- Sweeps dirt from corners and from the left wheel's track on an underwater cleaning robot.
- Datum: the gear cover's outer face, distances outward along the brush axis. The axis lies 28.5 mm above the floor.
- Hub to fit on, from outside: 20.2 mm in diameter, slightly tapered, from 1.5 to 19.5. Next to a flange at 1.5 it has a neck, 17.8 mm across, up to 4.7. Four keys, 2.4 wide, reach a radius of 10.9 and end at 13.5.
- The wheel's track ends 23.5 out; the brush must sweep past it, but no further than 31, where the robot's width of 255 mm ends.
- Turns at about 60 rpm, both ways; 0.24 N m in a jam.
- Chlorinated water, 5 to 40 °C, sun.
- 30,000 a year.

Soft blades must reach the floor without lifting the robot, so they are trimmed to end about 28.5 mm from the axis. There are twelve, 1.7 mm thick at the root and about 1 mm at the rim, so the bend spreads along the blade instead of sitting at its root. They run out to 31 mm, 7.5 past the wheel's track, and end in points that overhang the hub and reach into corners. Each blade leans sideways near the cover and straightens outward.

EPDM stands sun and chlorine. The sleeve is 24 mm across, with about 2 mm of wall, and is moulded 0.15 mm a side smaller than the hub, so it grips. A jam puts 0.24 / 0.0285 = 8.4 N on the rim; the four keyways, about 10.5 mm from the axis, get 0.24 / 0.0105 = 23 N, or 5.7 N each. On a flank of 0.8 x 11.5 mm that is 0.6 N/mm², which the rubber takes. An inner lip, 2.5 mm wide, snaps into the neck and stops the brush from creeping off, while a firm pull still stretches it free.

A finger of the mould's core stands under each blade.

The model, in CadQuery:

```python
"""Left side brush. z runs outward along its axis from the robot's middle; the gear cover's outer face lies at z = 96.5."""

import math
import cadquery as cq

SIDES = (-1, 1)
DRAFT = 0.7

BRUSH_Y = (98.5, 127.5)
BRUSH_R = 28.5
BRUSH_BLADES = 12
BRUSH_HUB_R = 12
BRUSH_HUB_END = 117.5
BRUSH_GROOVE = (8.9, 101.2)  # radius and end of the hub's groove, in which the brush's inner lip catches
BRUSH_WAVE, BRUSH_START = [(0.17, 97), (0.17, 110), (0, 110), (0, 120), (0, 129)], -11
GROW = -0.15


def slope(angle):
    return math.tan(math.radians(angle))


def blade_wave(r, shift=0.0):
    """The middle line of a side brush's blade at that radius, moved sideways by shift."""
    return [(shift - lean * r, z) for lean, z in BRUSH_WAVE]


def brush_blade():
    """A blade along x, before its outline is trimmed."""
    sections = []
    for r, thick in ((BRUSH_HUB_R - 1.5, 1.7), (BRUSH_R + 1, 1)):
        a, b = (blade_wave(r, s * thick / 2) for s in SIDES)
        section = cq.Workplane("YZ", origin=(r, 0, 0)).bezier(a).lineTo(*b[-1]).bezier(b[::-1]).close()
        sections.append(section.val())
    return cq.Workplane(obj=cq.Solid.makeLoft(sections, True))


def bore_r(z):
    """Radius of the drafted bore at that height."""
    return 20.2 / 2 + GROW - (z - (y0 - 0.5)) * slope(DRAFT)


y0, y1 = BRUSH_Y
trim = (
    cq.Workplane("XZ")
    .polyline([
        (5, y0),
        (BRUSH_R - 0.4, y0),
        (BRUSH_R, y1),
        (BRUSH_R - 1, y1),
        (20.5, 124),
        (BRUSH_HUB_R - 1, BRUSH_HUB_END - 3),
        (5, BRUSH_HUB_END - 3),
    ])
    .close()
    .extrude(10, both=True)
    .edges(cq.selectors.NearestToPointSelector((BRUSH_R - 0.4, 0, y0)))
    .fillet(5)
    .edges(cq.selectors.NearestToPointSelector((20.5, 0, 124)))
    .fillet(23.149)  # as round as its neighbours allow
)
blade = brush_blade().intersect(trim)

# hub, with the inner lip at its foot
lip_r, lip_end = BRUSH_GROOVE[0] + GROW, BRUSH_GROOVE[1] + GROW
brush = (
    cq.Workplane("XZ")
    .polyline([
        (lip_r, y0),
        (BRUSH_HUB_R, y0),
        (BRUSH_HUB_R, BRUSH_HUB_END),
        (bore_r(BRUSH_HUB_END), BRUSH_HUB_END),
        (bore_r(lip_end), lip_end),
        (lip_r, lip_end),
    ])
    .close()
    .revolve(360, (0, 0, 0), (0, 1, 0))
)

for k in range(BRUSH_BLADES):
    brush = brush.union(blade.rotate((0, 0, 0), (0, 0, 1), BRUSH_START + 360 * k / BRUSH_BLADES))

# keyways
keys = (
    cq.Workplane("XY", origin=(0, 0, y0 - 0.5))
    .polarArray((8.5 + 10.9) / 2, 0, 360, 4)
    .rect(10.9 - 8.5 + 2 * GROW, 2 * (1.2 + GROW))
    .extrude(110 - (y0 - 0.5), taper=DRAFT)
)

result = brush.cut(keys)
```
